Three of these make the rotor of a toy windmill, which a small solar motor turns as a fan. Distances are from the shaft's axis.

- **Hub:** on its back is a pin for each blade, 2.4 mm diameter and 2.7 mm long, at 5.4 mm. Between 7.9 and 9 mm, a gap 10.2 mm wide and 2.7 mm deep keys the blade. The hub's boss fills the middle out to 2.5 mm. A collar on the shaft, 7.2 mm in diameter, starts 2.6 mm behind the hub's back.
- **Room:** the stand's top is 127 mm below the axis and a shelf may be 120 mm above it. The mast is 17 mm behind the pins' ends.
- **Carton:** no piece over 150 mm.

The shaft gives 0.19 mN·m stalled and runs free at about 3,000 rpm. The child pushes each blade on and pulls it off by hand, with less than 40 N. Three per toy, so 900,000 a year.

At a radius of 88 mm the tip passes 39 mm above the stand and the blade still fits the carton with ease.

The root is a flat plate 10 mm wide, which sits in the hub's gap and can swivel only about 3° each way. A 4.2 mm eye with a 2.3 mm bore grips the 2.4 mm pin. Two slits let it spring, so it survives many rebuilds. The root starts at 3.2 mm and its back lies 2.7 mm behind the hub's back, so a square inner edge would run 0.1 mm into the shaft's collar. A 0.6 mm chamfer on the side toward the collar clears the collar's rim by 0.1 mm.

From the root the sheet twists up to 24° and then eases to about 15° at the tip, where it moves fastest. It is 1.2 mm thick and slightly cambered, which stiffens it. A low spine 1 mm wide runs from the eye out to 26 mm, past where the flat root turns into the twist.

The blade weighs about 1.3 g. At 3,000 rpm it would pull 0.0013 kg x 0.043 m x (314/s)² = 5.5 N, or 1.2 MPa of shear in the pin.

It is ABS, injection moulded, with the parting along the twisted sheet.

CAD program (FreeCAD, mm):

```python
"""Blade."""

import math
import FreeCAD as App
import Part
from FreeCAD import Vector

SPLIT_TIGHT, SPLIT = 0.1, 0.7  # push fits are slit, and spring open by this much on the diameter; the slit's width
DRAFT = 0.7
LEAD_IN = 0.3
SKIRT_H = 2.7
BLADE_PIN_R = 5.4
BLADE_PIN_D = 2.4
EYE_D = 4.2
ROTOR_R, ROOT_R, ROOT_W, BLADE_T, CAMBER = 88, 3.2, 10, 1.2, 2
ROOT_CHAMFER = 0.6  # keeps the root's inner edge off the shaft's collar
BLADE_ROWS = list(zip(range(10, ROTOR_R + 8, 8), (0, 16, 24, 24, 22.5, 21, 19.5, 18, 17, 16, 15)))


def patch(x0, x1, y0, y1, z=0):
    """A level rectangle, by its edges."""
    corners = [(x0, y0), (x1, y0), (x1, y1), (x0, y1), (x0, y0)]
    return Part.makePolygon([Vector(x, y, z) for x, y in corners])


def upright(width, *corners):
    """A plate of the given width across y, centred on the XZ plane, by its corners (x, z)."""
    points = [Vector(x, -width / 2, z) for x, z in corners]
    return Part.Face(Part.makePolygon(points + points[:1])).extrude(Vector(0, width, 0))


def socket(x, y, z, diameter, depth, lead=LEAD_IN):
    """A round socket with its lead-in, from its mouth at z; a negative depth runs down."""
    r, way = diameter / 2, Vector(0, 0, math.copysign(1, depth))
    mouth = Vector(x, y, z)
    bore = Part.makeCylinder(r, abs(depth), mouth, way)
    return bore.fuse(Part.makeCone(r + LEAD_IN * 0.7, r, lead, mouth, way))


def split_socket(x, y, z, pin, depth, split, reach, *ways):
    """A push-fit socket that springs round its pin: its boss is slit toward each of the angles ways, as deep as split and out to the radius reach."""
    bore = socket(0, 0, 0, pin - SPLIT_TIGHT, depth)
    inset = split * math.tan(math.radians(DRAFT))
    mouth = patch(0, reach, -SPLIT / 2, SPLIT / 2)
    floor = patch(inset, reach - inset, inset - SPLIT / 2, SPLIT / 2 - inset, math.copysign(split, depth))
    slit = Part.makeLoft([mouth, floor], True, True)
    for angle in ways:
        bore = bore.fuse(slit.rotated(Vector(0, 0, 0), Vector(0, 0, 1), angle))
    return bore.removeSplitter().translated(Vector(x, y, z))


def bezier(poles):
    curve = Part.BezierCurve()
    curve.setPoles(poles)
    return curve.toShape()


def vane(rows, z, above, below, reach=13, camber=0.0):
    """A twisted sheet along x through the height z, pitched as the rows say; its faces lie above and below its middle."""
    sections = []
    for r, pitch in rows:
        rise, bow = -reach * math.tan(math.radians(pitch)), camber * pitch / 25
        upper, lower = [
            [Vector(r, -reach, level - rise - bow), Vector(r, 0, level + bow), Vector(r, reach, level + rise - bow)]
            for level in (z + above, z - below)
        ]
        sections.append(Part.Wire([
            bezier(upper),
            Part.LineSegment(upper[-1], lower[-1]).toShape(),
            bezier(lower[::-1]),
            Part.LineSegment(lower[0], upper[0]).toShape(),
        ]))
    return Part.makeLoft(sections, True, False, False, 8)


def spline(points, start, end):
    curve = Part.BSplineCurve()
    curve.interpolate(Points=[Vector(x, y, 0) for x, y in points], InitialTangent=start, FinalTangent=end)
    return curve.toShape()


BLADE_Z = BLADE_T / 2 - SKIRT_H

half, tip = ROOT_W / 2, 4.6
root = [(11, half), (ROOT_R + 1, half), (ROOT_R, 2), (ROOT_R, -2), (ROOT_R + 1, -half), (ROTOR_R - 6, -half)]
plan = Part.Wire(Part.makePolygon([Vector(x, y, 0) for x, y in root]).Edges + [
    spline([(ROTOR_R - 6, -half), (ROTOR_R, tip - half), (ROTOR_R - 6, 2 * tip - half)],
           Vector(1, 0, 0), Vector(-1, 0.09, 0)),
    spline([(ROTOR_R - 6, 2 * tip - half), (55, 7.6), (32, 10.4), (23, 11), (16, 7.6), (11, half)],
           Vector(-1, 0.09, 0), Vector(-1, -0.1, 0)),
])
blade = Part.Face(plan).translated(Vector(0, 0, -12)).extrude(Vector(0, 0, 24))

sheet = vane(BLADE_ROWS, BLADE_Z, BLADE_T / 2, BLADE_T / 2, camber=CAMBER)
flat = Part.makeBox(BLADE_ROWS[0][0] - ROOT_R + 1, 26, BLADE_T, Vector(ROOT_R - 1, -13, -SKIRT_H))
blade = blade.common(sheet.fuse(flat).removeSplitter())

# chamfer on the root's inner edge, toward the collar
edge = [(ROOT_R - 1, ROOT_CHAMFER + 1 - SKIRT_H), (ROOT_R - 1, -SKIRT_H - 1), (ROOT_R + ROOT_CHAMFER + 1, -SKIRT_H - 1)]
blade = blade.cut(upright(ROOT_W, *edge))

# slit eye and spine, toward the hub
eye = Part.makeCylinder(EYE_D / 2, -BLADE_Z, Vector(BLADE_PIN_R, 0, BLADE_Z))
spine = [(BLADE_PIN_R + 1.4, BLADE_Z), (26, BLADE_Z), (26, BLADE_Z + 0.3), (14, -0.05), (BLADE_PIN_R + 1.4, -0.05)]
blade = blade.fuse(eye).fuse(upright(1, *spine)).removeSplitter()
blade = blade.cut(split_socket(BLADE_PIN_R, 0, 0, BLADE_PIN_D, -SKIRT_H, SKIRT_H, EYE_D / 2 + 0.8, 90, -90))

result = blade
Part.show(result)
```
